A combat robot needs a removable lid over its batteries and electronics, through which the team can check the wiring, and which doesn't shatter when hit. The aluminium frame's opening runs from x -352 to x 98 and between y ±360, measured from the axle's middle with x to the rear. M6 threads lie at x -320, -170, -10 and 45 on y ±332; at x -340 on y 0 and ±220; and at x 71 on y ±180 and ±267. The wheels reach 58 mm above the frame's top face at the axle when the robot is upside down, and the lid with its screws must stay within that. It is fitted at 20 °C and sees -10 to 50 °C. Quantity: one.

Seeing in and surviving blows together point to polycarbonate; acrylic would crack. A 6 mm sheet with bolt heads on washers stands under 12 mm above the frame, well inside the 58 mm.

Heat settles the holes. Polycarbonate grows about 42 millionths per kelvin more than aluminium, so at the farthest holes, 384 mm from the sheet's middle, a 30 K change moves it 384 × 42e-6 × 30 = 0.48 mm. Holes of 7 mm give an M6 screw 0.5 mm each way. The outline, 449 × 719 mm, leaves the same 0.5 mm at its edges.

The sheet is routed flat on a vacuum table, which needs no mould. Eight holes are plain and take bolts on washers. The other seven, at x -340, -320 and -170, have pockets 14 mm across and 3 mm deep for low-headed screws on washers, with 3 mm of sheet left under them.

The part in OpenSCAD (millimetres):

```openscad
// Cover.

$fn = 96;

GAP = 0.5;  // between plates that only lie beside each other
TAIL = 101;
HALF_W = 360;
WALL = 3;
PLATE = 6;
DECK_END = -352;
CORNER_GAUGE = 30;
CORNER_X = TAIL - CORNER_GAUGE;
LID_SIDE_Y = 332;
LID_END_Y = [-267, -180, 180, 267];
MID_SCREWS_X = [-320, -170];
COVER_BOLTS_X = [-10, 45];
COVER_HOLE = 7;  // room for the polycarbonate to grow
COVER_POCKET_D = 14;  // low head on a washer
COVER_POCKET_DEEP = 3;
STRAP_GAUGE = 12;
STRAP_LID_Y = [-220, 0, 220];
SIDES = [-1, 1];
eps = 0.01;

COVER_BOLTS = concat(
    [for (s = SIDES, x = COVER_BOLTS_X) [x, s * LID_SIDE_Y]],
    [for (y = LID_END_Y) [CORNER_X, y]]
);
STRAP_LID_SCREWS = [for (y = STRAP_LID_Y) [DECK_END + STRAP_GAUGE, y]];
MID_SCREWS = concat(
    [for (s = SIDES, x = MID_SCREWS_X) [x, s * LID_SIDE_Y]],
    STRAP_LID_SCREWS
);

LID_SPAN = [DECK_END + GAP, TAIL - WALL - GAP];

module circles(holes, d) {
    for (p = holes)
        translate(p) circle(d = d);
}

module lid_outline(start, end) {
    translate([(start + end) / 2, 0])
        offset(r = 1) offset(delta = -1)
            square([end - start, 2 * (HALF_W - GAP)], center = true);
}

module cover() {
    difference() {
        linear_extrude(PLATE)
            difference() {
                lid_outline(LID_SPAN[0], LID_SPAN[1]);
                circles(concat(COVER_BOLTS, MID_SCREWS), COVER_HOLE);
            }
        translate([0, 0, PLATE - COVER_POCKET_DEEP])
            linear_extrude(COVER_POCKET_DEEP + eps)
                circles(MID_SCREWS, COVER_POCKET_D);
    }
}

cover();
```
